- Two per robot, 3,000 a year: one on each side of a welding robot's forearm.
- Datum: wrist tilt axis (x = 0, forward to the tool), forearm axis (y = 0) and middle plane (z = 0).
- Each side has a flat seat at z = 47, from x = −135 to 33 and y = −37.5 to 37.5, alike above and below the forearm axis. M3 threads at (28, 0), (−75, 32), (−75, −32) and (−129, 0).
- Under one cover run belt pulleys of radius 18.5 at x = 0 and 14 at x = −92, out to z = 62. Under the other lies a tied bundle of wires.
- With the elbow folded the forearm still rolls ±175°. The upper arm then leaves a cone about the forearm axis: radius 49.9 at x = −150, widening forward by 25° per side up to radius 76.5.
- This is the end nearest the arc, so spatter lands here.

Both seats are alike and symmetrical about the forearm axis. So one symmetrical cover serves both sides, and one mould makes all 3,000. The material is PC-ABS V0, flame-retardant against spatter.

- The crown is flat at z = 65 with a 2 mm wall, which leaves 1 mm over the pulleys. A tight edge keeps that height nearly to the rim.
- The rear end must pass the upper arm. I cut it to a 25° cone of radius 46 at x = −150, parallel to the free space and 3.5 mm inside it, with 3 mm rounds on its edges.
- The screws stand in 6.2 mm notches that open through the side. Their heads bear 3 mm above the seat, so an M3 × 10 is enough and no tall bosses are needed.

CAD program (CadQuery, mm):

```python
"""Wrist cover."""

import math
from itertools import accumulate
import cadquery as cq

FLANGE_X = 75
FORK_Z = 47
WRIST_COVER_Z = 65
FORK_CHEEK, FORK_CROWN = ([*half, *[(x, -y) for x, y in half[-2:0:-1]]] for half in (
    [(33, 0), (29, -16), (17, -28), (0, -33), (-30, -35), (-65, -36.5), (-95, -37.5), (-114, -35), (-127, -25), (-134, -11), (-135, 0)],
    [(27, 0), (23.5, -13), (14, -22.5), (0, -27), (-30, -29), (-65, -31), (-95, -32.5), (-112, -30), (-123, -21.5), (-129, -10), (-130, 0)]))
FORK_EDGE = [(0, 0), (0.15, 0.04), (0.3, 0.08), (0.45, 0.12), (0.6, 0.17), (0.74, 0.26), (0.86, 0.44), (0.94, 0.68), (1, 1)]  # rise, and way from rim to crown: the wrist covers are flat, with a tight edge
TAIL_D, TAIL_X, TAIL_SLOPE, TAIL_BLEND = 92, -150, 25, 3  # the wrist covers' rear ends slope down toward the forearm, on a cone about the forearm axis
ROOM_EDGE = [(0.982, 1), (1, 1.35)]  # inside a cover the wall runs on into the crown in a fillet
CAP_WALL = 2
FORK_SCREWS = [((28, 0), 0), ((-75, 32), 90), ((-75, -32), 270), ((-129, 0), 180)]
FORK_SCREW_Z = 50
FORK_NOTCH = 6.2
WRIST_GATE = (-95, 36.5)
CLEARANCE = {2.5: 2.9, 3: 3.4, 4: 4.5, 5: 5.5, 6: 6.6, 8: 9, 10: 11}


def closed_curve(points, like):
    """A smooth closed wire through the points; curves of one loft take their pace from the same outline."""
    steps = [math.dist(a, b) for a, b in zip(like, like[1:] + like[:1])]
    points, pace = [cq.Vector(p) for p in points], [0.0, *accumulate(steps)]
    speed = ((points[1] - points[0]).Length + (points[0] - points[-1]).Length) / (steps[0] + steps[-1])
    start = cq.Edge.makeSpline(points, periodic=True, parameters=pace).tangentAt(0) * speed
    return cq.Wire.assembleEdges(
        [cq.Edge.makeSpline([*points, points[0]], tangents=[start, start], parameters=pace, scale=False)])


def inset(outline, by):
    """The outline moved inward."""
    around = list(zip(outline[-1:] + outline[:-1], outline, outline[1:] + outline[:1]))
    hand = math.copysign(1, sum(p[0] * b[1] - b[0] * p[1] for _, p, b in around))
    ways = [((cq.Vector(p) - cq.Vector(a)).normalized() * math.dist(p, b)
             + (cq.Vector(b) - cq.Vector(p)).normalized() * math.dist(a, p)).normalized() for a, p, b in around]
    return [(p[0] - hand * by * w.y, p[1] + hand * by * w.x) for p, w in zip(outline, ways)]


def dome(rim, crown, z0, z1, wall=0, edge=FORK_EDGE):
    """A cover's body from its rim at z0 to its flat crown at z1; with a wall, the room under it."""
    low, high = inset(rim, wall), inset(crown, wall / 3)
    if wall:
        z0, z1, edge = z0 - 0.2, z1 - wall, edge[:-1] + ROOM_EDGE
    return cq.Workplane(obj=cq.Solid.makeLoft([
        closed_curve([(a[0] + (b[0] - a[0]) * way, a[1] + (b[1] - a[1]) * way, z0 + (z1 - z0) * rise)
                      for a, b in zip(low, high)], rim)
        for rise, way in edge]))


def tail_cone(by=0):
    """The cone of the wrist covers' rear ends, moved so far outward."""
    length, slope = FLANGE_X - TAIL_X, math.radians(TAIL_SLOPE)
    return cq.Workplane(obj=cq.Solid.makeCone(
        TAIL_D / 2 + length * math.tan(slope), TAIL_D / 2, length,
        cq.Vector(FLANGE_X - by / math.sin(slope), 0, 0), cq.Vector(-1, 0, 0)))


def rim_notch(at, toward, z0, z1, width):
    """The round-ended notch of a screw, which runs out through the cover's side."""
    return (
        cq.Workplane("XY", origin=(*at, z0))
        .transformed(rotate=(0, 0, toward))
        .center(6, 0)
        .slot2D(12 + width, width)
        .extrude(z1 - z0, taper=-1)
    )


def screw_hole(at):
    """The hole of a screw from its seat down to the rim, wider at the seat."""
    r, depth = CLEARANCE[3] / 2, FORK_SCREW_Z - FORK_Z
    return cq.Workplane(obj=cq.Solid.makeCone(
        r, r + depth * math.tan(math.radians(0.6)), depth, cq.Vector(*at, FORK_Z), cq.Vector(0, 0, 1)))


outer = (
    dome(FORK_CHEEK, FORK_CROWN, FORK_Z, WRIST_COVER_Z)
    .intersect(tail_cone())
    .faces("%CONE").edges().fillet(TAIL_BLEND)
)

room = dome(FORK_CHEEK, FORK_CROWN, FORK_Z, WRIST_COVER_Z, CAP_WALL)
for at, toward in FORK_SCREWS:
    room = room.cut(rim_notch(at, toward, FORK_Z, WRIST_COVER_Z, FORK_NOTCH + 3))
room = (
    room.edges("%BSPLINE")
    .filter(lambda e: e.BoundingBox().zlen > (WRIST_COVER_Z - FORK_Z) / 2)
    .fillet(CAP_WALL / 2)
    .intersect(tail_cone(-CAP_WALL))
)

cover = outer.cut(room)
for at, toward in FORK_SCREWS:
    cover = cover.cut(rim_notch(at, toward, FORK_SCREW_Z, WRIST_COVER_Z + 1, FORK_NOTCH)).cut(screw_hole(at))

# a small flat on the rim, at which the gate is cut off
gate_land = cq.Workplane("XY", origin=(*WRIST_GATE, FORK_Z)).box(4, 1.5, 1.2, centered=(True, False, False))

result = cover.union(gate_land)
```
